This panel closes the front of a pupil-built robot and keeps its two cheeks from spreading. It must lift off forwards, without tools, once a flat key is turned back.

Datum: middle of the axle, x along it, z up, in mm.

- Cheeks: inner faces at x ±25, 2.5 thick, with notches open to the front at z 4.05 to 12.65 and below z -21.35.
- Wheels turn at x ±31.5 and beyond.
- Key, on an axis at z -9.5: a bit 17.4 wide and 2.5 thick enters upright. A neck 12 wide then turns inside this panel and must stop after 90°. The key's grip, 21 wide, bears on the front.
- The deck above begins at z 25.
- Sheet neighbours vary by 0.2 in thickness.
- Load: cheeks springing apart when the 196 g robot falls 0.7 m.
- Dry classrooms; 2,000 a year.

The panel lies across both cheeks and must hold them without a fastener of its own. I cut it from 2.5 mm MDF by laser, which makes the ears and the key hole in one pass.

Between the notches the plate is 50 mm wide and stops the cheeks from closing in. Four ears pass through the notches to x ±29.8. Each has a 1 mm lip that overlaps the cheek's outside by 0.85 mm and stops it from spreading. The lips stand 0.3 mm off the cheek for a thick sheet, and 1.7 mm clear of the wheels.

The key hole is a slot of 3 x 18.4 mm with two opposite quadrants of 6.5 mm radius. The neck's corners sweep 6.13 mm, so it turns freely in the open quadrants. The two solid quadrants stop it at a quarter turn. The slot is narrower than the 21 mm grip, which therefore bears on the plate.

The part in FreeCAD (millimetres):

```python
"""Front plate, drawn flat: x is the brief's x, y is the brief's z, and the thickness runs along z from the rear face to the front."""

import math
import FreeCAD as App
import Part
from FreeCAD import Vector

SHEET = 2.5  # fibreboard of all wooden pieces
PLAY = 0.3  # of a tab or lip in its slot, as the sheet varies by 0.2
INSIDE = 25  # from the middle to a side plate
PLATE_TOP, PLATE_TOP_X = 18.3, 24.5
EAR_X, LIP = 29.8, 1
UPPER_EAR, LOWER_EAR = (4.2, 12.5), (-25.3, -21.5)
SKIRT_Z, SKIRT_ROOT_X, SKIRT_X = -29.3, 14, 10
KEY_Z, KEY_SLOT_L, KEY_SLOT_W, KEY_SWEEP_R = -9.5, 18.4, 3, 6.5
OUTSIDE = INSIDE + SHEET
LIP_X = OUTSIDE + PLAY


def both_sides(half):
    """A symmetric outline from its right half."""
    return half + [(-x, y) for x, y in reversed(half)]


def corners(solid, points):
    """The upright edges at the given points of the outline."""
    return [e for e in solid.Edges if any(math.dist((e.CenterOfMass.x, e.CenterOfMass.y), p) < 0.01 for p in points)]


low, high = LOWER_EAR[1], UPPER_EAR[0]
ears = [(EAR_X, LOWER_EAR[0]), (EAR_X, low + LIP), (LIP_X, low + LIP), (LIP_X, low), (INSIDE, low),  # their lips catch outside the side plate
        (INSIDE, high), (LIP_X, high), (LIP_X, high - LIP), (EAR_X, high - LIP), (EAR_X, UPPER_EAR[1])]

# a slot lets the key in, and two quadrants let it turn up to a stop
w, end = KEY_SLOT_W / 2, KEY_SLOT_L / 2
reach = math.sqrt(KEY_SWEEP_R**2 - w**2)  # where the sweep meets the slot's sides and the stops
diagonal = KEY_SWEEP_R / math.sqrt(2)
stop = Part.makePolygon([Vector(-w, reach), Vector(-w, end), Vector(w, end), Vector(w, w), Vector(reach, w)])
sweep = Part.Arc(Vector(reach, w), Vector(diagonal, -diagonal), Vector(w, -reach)).toShape()
half_hole = stop.Edges + [sweep]
other_half = [e.rotated(Vector(0, 0, 0), Vector(0, 0, 1), 180) for e in half_hole]
key_hole = Part.Face(Part.Wire(half_hole + other_half)).extrude(Vector(0, 0, SHEET))
key_hole.translate(Vector(0, KEY_Z, 0))

outline = both_sides([(SKIRT_X, SKIRT_Z), (SKIRT_ROOT_X, LOWER_EAR[0]), *ears, (PLATE_TOP_X, UPPER_EAR[1]), (PLATE_TOP_X, PLATE_TOP)])
plate = Part.Face(Part.makePolygon([Vector(x, y, 0) for x, y in outline + outline[:1]])).extrude(Vector(0, 0, SHEET))
plate = plate.makeFillet(2, corners(plate, both_sides([(SKIRT_X, SKIRT_Z), (EAR_X, LOWER_EAR[0])])))
plate = plate.makeFillet(1, corners(plate, both_sides([(PLATE_TOP_X, PLATE_TOP)])))
plate = plate.cut(key_hole)

result = plate
Part.show(result)
```
